Between a 60 kW motor and the layshaft of a spindle gearbox, this wheel halves the speed: it is driven by a pinion of module 4 with 30 straight teeth, 60 mm wide, whose axis is 180 mm away. It sits fixed on the layshaft, on a straight-sided spline with 8 teeth, 62 mm root, 72 mm outside and 12 mm wide, in a space 65 mm long between the housing wall and a gear that shifts on the same shaft. The motor gives 382 N m and runs at up to 7,000 rpm, the mesh is sprayed with oil, cuts are interrupted, and 12 wheels are made a year.

Half speed from 30 teeth means 60, and so a pitch diameter of 240 mm, which fits the 180 mm between the axes. The teeth run at pi x 0.24 x 58 = 44 m/s. That speed decides the making: the wheel is turned, hobbed and case-hardened, then its flanks are ground and it is balanced. 16MnCr5 gets a hard skin against wear and keeps a tough core for interrupted cuts.

The face is 50 mm wide, 5 mm less than the pinion at each end, so small errors along the shaft don't shorten the contact. The tooth force is 382 / 0.06 = 6.4 kN. With a form factor of 0.42 the roots see 6,370 / (50 x 4 x 0.42) = 76 N/mm2. Each tooth is 0.16 mm thin, which leaves play when the wheel warms.

The splined bore is 0.05 mm tight on the flanks and the root, because a loose fit would hammer under changing torque. It has 0.2 mm of room at the tips. The tooth ends are left square, as this wheel never shifts into mesh.

CAD program (CadQuery, mm):

```python
"""Input gear.

z runs along the layshaft's axis and counts from the front face of the machine's ram, 3150 mm before the wheel.
The housing wall lies at z = 3145, and the shifting gear begins at z = 3210.
"""

import math
import cadquery as cq


def spread(first, last, count):
    return [first + (last - first) * k / (count - 1) for k in range(count)]


KEY_PRESS = 0.05
BACKLASH = 0.04  # by which a tooth is thin, in modules
ROOT_R, CREST_R = 0.5, 0.8  # inside corners of hardened keyways and splines, and the edges that lie in them
RAM_END = 3100
GEAR_MODULE = 4
GEAR_W = 50
INPUT_TEETH = (30, 60)
INPUT_Z = RAM_END + 50
SPLINES = 8
SPLINE_ROOT = 62
SPLINE_D = 72
SPLINE_W = 12


def point(r, a):
    return (r * math.cos(a), r * math.sin(a))


def teeth(module, count, span):
    """A toothed disc about z, a tooth on +x: involute teeth of 20 degrees, their roots as the hob's corner leaves them."""
    pitch, lean, step = module * count / 2, math.tan(math.radians(20)), 2 * math.pi / count
    base, root, tip = pitch * math.cos(math.radians(20)), pitch - 1.25 * module, pitch + module
    thick, corner = (math.pi / 2 - BACKLASH) / count, 0.2 * module
    involute = lambda r: math.tan(math.acos(base / r)) - math.acos(base / r)
    foot = []
    for slope in map(math.radians, (0, 20, 40, 55, 64, 70)):
        rolled = (pitch - root - corner) * math.tan(slope)
        u, v = root + corner * (1 - math.cos(slope)), rolled + corner * math.sin(slope)
        foot.append((math.hypot(u, v), thick + ((pitch - root) * lean + corner * math.tan(math.radians(35)) + rolled) / pitch - math.atan(v / u)))
    flank = foot[-1:] + [(r, thick + involute(pitch) - involute(r)) for r in spread(foot[-1][0], tip, 6)[1:]]
    toe, land = foot[0][1], flank[-1][1]

    outline = cq.Workplane("XY", origin=(0, 0, span[0])).moveTo(*point(root, -toe))
    for k in range(count):
        a = k * step
        if k:
            outline = outline.lineTo(*point(root, a - toe))
        outline = (
            outline
            .spline([point(r, a - half) for r, half in foot[1:]], includeCurrent=True)
            .spline([point(r, a - half) for r, half in flank[1:]], includeCurrent=True)
            .threePointArc(point(tip, a), point(tip, a + land))
            .spline([point(r, a + half) for r, half in flank[-2::-1]], includeCurrent=True)
            .spline([point(r, a + half) for r, half in foot[-2::-1]], includeCurrent=True)
        )
    return outline.close().extrude(span[1] - span[0])


def splines(span, play=0, size=(SPLINE_ROOT, SPLINE_D, SPLINE_W)):
    """The straight-sided splines of a hub, centred on their root, with room at the tips."""
    root, tip, wide = size
    inner, outer, half = (root + play) / 2, tip / 2 + 0.2, (wide + play) / 2
    low, high, step = math.asin(half / inner), math.asin(half / outer), 2 * math.pi / SPLINES

    outline = cq.Workplane("XY", origin=(0, 0, span[0])).moveTo(*point(inner, -low))
    for k in range(SPLINES):
        a = k * step
        outline = (
            outline
            .lineTo(*point(outer, a - high))
            .threePointArc(point(outer, a), point(outer, a + high))
            .lineTo(*point(inner, a + low))
            .threePointArc(point(inner, a + step / 2), point(inner, a + step - low))
        )
    middle = (inner + outer) / 2
    reach = lambda edge: math.hypot(edge.Center().x, edge.Center().y)
    return (
        outline.close().extrude(span[1] - span[0])
        .edges("|Z").filter(lambda edge: reach(edge) < middle).fillet(CREST_R)
        .edges("|Z").filter(lambda edge: reach(edge) > middle).fillet(ROOT_R)
    )


span = (INPUT_Z, INPUT_Z + GEAR_W)
gear = teeth(GEAR_MODULE, INPUT_TEETH[1], span).cut(splines(span, -KEY_PRESS))

result = gear
```
